- Connects a mower's plastic drive wheel to its steel shaft. Positions run outward along the axle from the wheel's inner face.
- Shaft: Ø11.98 with one flat, 4.2 mm from the axis. It ends in a shoulder at 20 mm and continues as an M8 thread.
- An M8 nut pulls a washer, 24 mm outside with an 8.4 mm hole, against a seat at 23.5 mm.
- Hub: glass-filled polypropylene. Its boss is Ø27 up to 20.5 mm; its web lies from 20.5 to 23.5 mm.
- Torque: 6 N m peak, both ways. Keep the pressure on the plastic below 10 MPa.
- The nut's preload must not rest on plastic.
- Wet grass and fertiliser; no later protection.
- 100,000 a year.

The preload has to bypass the plastic, and the torque has to reach it over a large area. On the shaft's flat, 6 N m gives edge pressures near 50 MPa, so the part is metal, and wet grass makes it stainless. A stepped, D-shaped bore in 100,000 pieces a year suits pressing and sintering: every feature lies along one axis.

Outside is a hexagon, 19 mm across flats and 20.5 mm long, which the hub is moulded around. Its six faces bring the peak pressure on the plastic down to about 5 MPa.

The D-bore is 12.06 mm wide, a sliding fit, and ends at 20 mm on the shaft's shoulder. Beyond it, 3.5 mm of metal with an 8.2 mm hole is clamped between shoulder and washer.

The outer end steps down to a Ø16 neck, flush with the washer's seat. The hub's web fills the step, so it is trapped between hexagon and washer. A chamfer at the mouth leads the shaft in.

The part in FreeCAD (millimetres):

```python
"""Wheel sleeve. Moulded into the hub. It takes the torque from the shaft's flat, and the nut clamps it on the shaft's shoulder"""

import math
import FreeCAD as App
import Part
from FreeCAD import Vector

WALL = 3
WEB_Z = 20.5
SLEEVE_HEX, SLEEVE_NECK, SLEEVE_EYE, SLEEVE_PLAY = 19, 16, 8.2, 0.06
SHAFT_D = 12
SHAFT_FLAT = 4.2


def flatted(d, flat, z0, z1):
    """A round with a flat on top."""
    body = Part.makeCylinder(d / 2, z1 - z0, Vector(0, 0, z0))
    return body.cut(Part.makeBox(2 * d, d, z1 - z0 + 2, Vector(-d, flat, z0 - 1)))


def sleeve_bore(z0, z1):
    return flatted(SHAFT_D + SLEEVE_PLAY, SHAFT_FLAT + SLEEVE_PLAY / 2, z0, z1)


def hexagon(across_flats, z0, z1):
    r = across_flats / 2 / math.cos(math.radians(30))
    points = [Vector(r * math.cos(math.radians(60 * i)), r * math.sin(math.radians(60 * i)), z0) for i in range(6)]
    outline = Part.makePolygon(points + points[:1])
    return Part.Face(outline).extrude(Vector(0, 0, z1 - z0))


sleeve = hexagon(SLEEVE_HEX, 0, WEB_Z)
sleeve = sleeve.fuse(Part.makeCylinder(SLEEVE_NECK / 2, WALL, Vector(0, 0, WEB_Z))).removeSplitter()
sleeve = sleeve.cut(sleeve_bore(0, WEB_Z - 0.5))
sleeve = sleeve.cut(Part.makeCylinder(SLEEVE_EYE / 2, WEB_Z + WALL))
sleeve = sleeve.cut(Part.makeCone((SHAFT_D + 1.3) / 2, (SHAFT_D + 1.3) / 2 - 0.6, 0.6))

result = sleeve.removeSplitter()
Part.show(result)
```
